A small support wheel under the tail of a floor robot needs a holder. It doesn't steer.

Datum: the floor below the wheel's axle; x across, y along, z up, mm. The wheel is 20 in diameter and 12.4 wide over its hub, and turns on a 3 x 18 knurled steel pin at z 10. The chassis underside is at z 11. Its floor has an opening 18.6 across and 27.6 along. Inside, two screw bosses for 2.2 mm screws stand at x ±14.5, with their tops at z 19. The holder goes in from above.

The wheel normally carries a few newtons. With someone treading on the middle of the robot it sees 70 N upward. Hair and grit come up with the wheel. We build 60,000 robots a year, with one holder in each.

An upward load tries to lift the holder off its bosses, so the ears under the screw heads are the critical place. Each takes 35 N at 5.45 mm from the body. An ear 14 mm wide and 2 mm thick then sees about 20 MPa, which ABS stands. Moulding gives the whole holder in one shot.

The body is a half-round hood over the wheel, so most of the grit that the wheel throws up stays out of the robot. Fine grit can still pass the open slot between hood and chassis floor, which is 0.3 to 0.4 mm wide at the sides and 0.8 mm or a little more at front and back. Its wall is 2 mm, with 2.2 mm of air above the wheel. Inside it is 13 mm wide at the foot and narrows upward with the draft, so on each side it is 0.24 mm clear of the hub at the axle and 0.2 mm at the hub's top.

The axle lies below the chassis underside, so round bosses of 8.4 mm hang from the cheeks to hold the pin. Their holes are 2.98 mm, a press on the knurled pin, and they line up because one slide pin in the tool makes both.

The part in build123d (millimetres):

```python
"""Rear fork."""

import math
from build123d import *

DRAFT = 0.7
CLEAR_S = 2.5
BOTTOM = 11
CASTOR_D = 20
CASTOR_EAR = 14.5
CASTOR_SEAT = 19
SIDE = Plane.YZ  # sketches in y and z; heights on it are x
SUB = Mode.SUBTRACT


def both(points):
    """Right-hand places with their left-hand twins."""
    return [(side * p[0], *p[1:]) for p in points for side in (1, -1)]


def upward(face):
    return face if face.normal_at().Z > 0 else -face


def outline(*corners):
    """A polygon through (x, y) or (x, y, corner radius)."""
    face = upward(Face(Wire.make_polygon([c[:2] for c in corners])))
    for c in corners:
        if len(c) > 2 and c[2]:
            face = face.fillet_2d(c[2], [face.vertices().sort_by_distance(c[:2])[0]])
    return upward(face)


def span(x0, x1, y0, y1, r=0):
    return outline((x0, y0, r), (x1, y0, r), (x1, y1, r), (x0, y1, r))


def oblong(w, h, r=0, at=(0, 0)):
    return span(at[0] - w / 2, at[0] + w / 2, at[1] - h / 2, at[1] + h / 2, r)


def rise(face, start, end, draft=DRAFT, on=Plane.XY):
    """A sketch extruded from one height to another, narrowing by the draft."""
    way = Vector(0, 0, end - start)
    solid = Solid.extrude(Pos(0, 0, start) * face, way)
    if draft:
        sides = [f for f in solid.faces() if abs(f.normal_at().Z) < 0.5]
        solid = solid.draft(sides, Plane((0, 0, start), z_dir=way), draft)
    return on.location * solid


def slab(face, start, end, on=Plane.XY):
    return rise(face, start, end, 0, on)


def peg(at, d, start, end, draft=DRAFT, on=Plane.XY):
    """A round boss or cored hole, d across where it starts."""
    plane = Plane((at[0], at[1], start), x_dir=(1, 0, 0), z_dir=(0, 0, end - start))
    length = abs(end - start)
    return on.location * (Solid.make_cone(d / 2, d / 2 - length * math.tan(math.radians(draft)), length, plane) if draft else Solid.make_cylinder(d / 2, length, plane))


def hole(at, d, start, end, on=Plane.XY):
    return peg(at, d, start, end, 0, on)


def vault(x0, x1, y, z, r, foot):
    """A half-round tunnel along x on straight legs, drafted upward."""
    lean = math.radians(DRAFT)
    spring = (r * math.cos(lean), r * math.sin(lean))
    base = spring[0] + (z + spring[1] - foot) * math.tan(lean)
    arc = Edge.make_three_point_arc((y + spring[0], z + spring[1]), (y, z + r), (y - spring[0], z + spring[1]))
    legs = Wire.make_polygon([arc @ 1, (y - base, foot), (y + base, foot), arc @ 0], close=False)
    return slab(upward(Face(Wire([arc, *legs.edges()]))), x0 - 1, x1 + 1, SIDE) & rise(span(x0, x1, y - 2 * r, y + 2 * r), foot, z + r + 1)


def mirrored(solids):
    """Right-hand features with their left-hand twins."""
    return [*solids, *[s.mirror(Plane.YZ) for s in solids]]


d = CASTOR_D
axle = CASTOR_D / 2
seat = CASTOR_SEAT
boss = 8.4

r = d / 2
with BuildPart() as part:
    add([vault(-8.9, 8.9, 0, axle + 1.2, r + 3, BOTTOM), *mirrored([hole((0, axle), boss, 6.45, 8.9, SIDE)])])
    add([slab(oblong(2 * CASTOR_EAR + 6, 14, 3), seat, seat + 2), rise(oblong(18.1, 14), seat + 1, BOTTOM)])
    add([vault(-6.5, 6.5, 0, axle + 1.2, r + 1, 5), hole((0, axle), 2.98, -10, 10, SIDE), *[hole(p, CLEAR_S, seat - 1, seat + 3) for p in both([(CASTOR_EAR, 0)])]], mode=SUB)

result = part.part
```
